- Tells a camera axis, at switch-on, on which side of its home position it stands.
- It turns with a bronze worm wheel on a 35 mm spindle. Datum: the wheel's lower hub face, 62 mm across, with three M3 threads on a 53 mm circle, one of them opposite the key.
- An inductive sensor, 8 mm across, looks up at 41 mm radius, with its face 3 mm below the datum. It detects steel at up to 2 mm. At home it stands a quarter turn from the key.
- The worm passes 1 mm above the datum plane, so nothing may rise above it.
- Wheel and vane slide together over a 6 mm wide key, whose top is 20 mm from the axis.
- A 44 mm sleeve may push on the lower face with 450 N.
- 12 a year, near grease.

A small flag would mark home but not show which way to turn. A half disc does both: the sensor is covered for half a turn and free for the other half, and home is one of the two edges, known by whether the sensor is covered or cleared there.

The half disc has a 46 mm radius. It covers the sensor's whole face, which reaches from 37 to 45 mm. A full 62 mm ring inside it matches the hub and carries three 3.4 mm holes.

The sheet is 2 mm thick and lies below the datum, out of the worm's way. That leaves a 1 mm gap to the sensor, half its range. The metal must be steel for that range to hold. Galvanised sheet needs no further finish.

The 35.4 mm bore has a 6.2 mm notch out to 20.3 mm, so that the vane passes the key. All of it is one flat laser cut.

The model, in FreeCAD:

```python
"""Home vane. Screwed to the worm wheel. Half a turn of it covers the home sensor, so that the axis knows which way home lies. z = 0 is its lower face; its upper one, z = 2, meets the wheel's hub."""

from math import cos, radians, sin

import FreeCAD as App
import Part
from FreeCAD import Vector

CLEAR = {3: 3.4, 4: 4.5, 5: 5.5, 6: 6.6, 8: 9, 10: 11}
KEY_W, KEY_RISE = 6, 2.8  # DIN 6885
MAIN_BEARING = (35, 46, 62, 14)
VANE_T = 2
VANE_R = 46
VANE_HUB = 62
VANE_PCD = 53
Z = Vector(0, 0, 1)


def ring_of(pcd, count, start=0):
    return [(pcd / 2 * cos(radians(start + 360 * k / count)), pcd / 2 * sin(radians(start + 360 * k / count))) for k in range(count)]


def holes(shape, d, depth, points, way=Z):
    """Holes sunk into a face that looks along way."""
    return shape.cut([Part.makeCylinder(d / 2, depth, p, way * -1) for p in points])


def on(z, points):
    return [Vector(x, y, z) for x, y in points]


VANE_SCREWS = ring_of(VANE_PCD, 3, 60)

half = Part.makeCylinder(VANE_R, VANE_T, Vector(0, 0, 0), Z, 180)
half.rotate(Vector(0, 0, 0), Z, -90)
hub = Part.makeCylinder(VANE_HUB / 2, VANE_T)
part = half.fuse(hub).removeSplitter()

bore = Part.makeCylinder(MAIN_BEARING[0] / 2 + 0.2, VANE_T)
key = Part.makeBox(MAIN_BEARING[0] / 2 + KEY_RISE, KEY_W + 0.2, VANE_T, Vector(0, -(KEY_W + 0.2) / 2, 0))
part = part.cut(bore).cut(key)
part = holes(part, CLEAR[3], VANE_T, on(VANE_T, VANE_SCREWS))

result = part.removeSplitter()
Part.show(result)
```
